This arm carries one motor of a quadcopter, and the same piece must serve all four corners. Datum: the motor's axis, x outward along the arm.

The motor's 22 mm foot sits on the arm with four M3 screws from below, on a 16 mm circle at 45 degrees to x. On the axis, a screw head with a 6 mm washer turns with the shaft and dips 1.2 mm below the foot. The motor's bell is 28.5 mm across and should be shielded from head-on knocks.

Two plates grip the root, up to 77 mm from the axis, with M3 screws at (-81.9, 7.1) and (-83.7, -7.5). The opposite arm's root begins at the craft's middle plane, 18.3 mm beyond the first screw and 10 mm beyond the second; that plane lies 27 degrees off square to x.

The motor lifts 17 N, and the end should rise no more than 1 mm. 4,000 a year.

A flat arm with plain holes works either way up, so one piece fits left and right. It is routed from 5 mm phenolic laminate, 10.6 mm wide along the shank.

The rise under 17 N is F L³ / 3EI = 17 x 77³ / (3 x 7,500 x 110) = 3.1 mm. That misses the 1 mm. Arms in this laminate are for trial assembly; flying arms need carbon laminate of about 60 GPa, which gives 0.4 mm with the same shank.

The root widens round its two screws and stops 0.1 mm short of the middle plane, so opposite roots back each other up. A 7 mm hole on the motor's axis clears the turning screw and washer. The tip runs to a blunt point about 25 mm from the axis, 10 mm beyond the bell, and meets obstacles that come along x before the bell does, though after the propeller. It does not shield the bell head-on: straight ahead lies 63 degrees off x. There a horn on each side of the motor does so, but only while the craft is nearly level. Its corner at (6.3, ±16.5), rounded by 2 mm, reaches 16.2 mm from the axis, 1.9 mm ahead of the bell's 14.25 mm; with corners at (6.3, ±13.2) the arm would reach only 14.2 mm, and the bell would strike first. In level flight the horn takes a wall, or a post dead ahead of the axis, again after the propeller. The bell is at its widest up to 12.5 mm above the arm, so once the nose dips more than about 8 degrees, the bell strikes before the horn. A quadcopter dips further than that in fast forward flight, and there the bell is not shielded. A post or branch that comes off to one side of it can still strike the bell. A tapered slot lightens the tip. The outer edges are broken by 0.4 mm on both faces.

The part in build123d (millimetres):

```python
"""Arm. One piece for all four corners: two are turned over."""

import math
from build123d import *

MOTOR_X, MOTOR_Y = 88, 70
ARM_ANGLE = 27  # from the cross axis
ARM_T = 5
ROOT_OUTER, ROOT_INNER = (18.3, 26.5), (10, 38.7)  # the two screws of each arm
M3_CLEAR = 3.2
EDGE_BREAK = 0.4
ARM_W = 10.6
ARM_HEAD = [(-20, ARM_W / 2, 12), (-10.5, 11.8, 4), (-5, 12.8, 3), (0, 10.2, 2), (6.3, 16.5, 2), (9.5, 9.4, 3), (18.5, 6, 14), (26.5, 0, 2.5)]  # the horn at 16.5 stands ahead of the bell
ARM_SLOT = [(10.5, -2.8, 1.5), (20.5, -1.2, 1.1), (20.5, 1.2, 1.1), (10.5, 2.8, 1.5)]
ARM_ROOT = [(24.5, -31.7, 4), (22.2, -28.5, 3), (22.2, -22.5, 3.5), (14, -22.5, 4), (0.1, -29, 1), (0.1, -39, 1), (7, -43, 4), (15, -43, 3), (19.6, -41.1, 4)]  # as the front left arm lies
MOTOR_PCD, SHAFT_CLEAR = 16, 7  # standard 16 mm motor foot, four M3


def rounded(corners):
    """A face from corners (x, y, radius)."""
    with BuildSketch() as face:
        with BuildLine():
            FilletPolyline(*[c[:2] for c in corners], radius=[c[2] for c in corners], close=True)
        make_face()
    return face.sketch


def forward(corners):
    return [(x, -y, r) for x, y, r in corners]


def polar(r, angle):
    return r * math.cos(math.radians(angle)), r * math.sin(math.radians(angle))


def on_arm(x, y):
    """A point of the frame as the front left arm has it."""
    p = Vector(x - MOTOR_X, y + MOTOR_Y).rotate(Axis.Z, ARM_ANGLE)
    return p.X, p.Y


MOTOR_HOLES = [polar(MOTOR_PCD / 2, 45 + 90 * k) for k in range(4)]
ARM_HOLES = [on_arm(x, -y) for x, y in (ROOT_OUTER, ROOT_INNER)]

root = [(*on_arm(x, y), r) for x, y, r in ARM_ROOT]
root[0], root[-1] = (root[0][0], ARM_W / 2, root[0][2]), (root[-1][0], -ARM_W / 2, root[-1][2])
with BuildPart() as arm:
    extrude(rounded(root + forward(ARM_HEAD) + ARM_HEAD[-2::-1]), amount=ARM_T, dir=(0, 0, 1))
    chamfer(arm.faces().filter_by(Plane.XY).edges(), EDGE_BREAK)
    extrude(rounded(ARM_SLOT), amount=ARM_T, dir=(0, 0, 1), mode=Mode.SUBTRACT)
    Hole(SHAFT_CLEAR / 2)
    with Locations(*MOTOR_HOLES, *ARM_HOLES):
        Hole(M3_CLEAR / 2)

result = arm.part
```
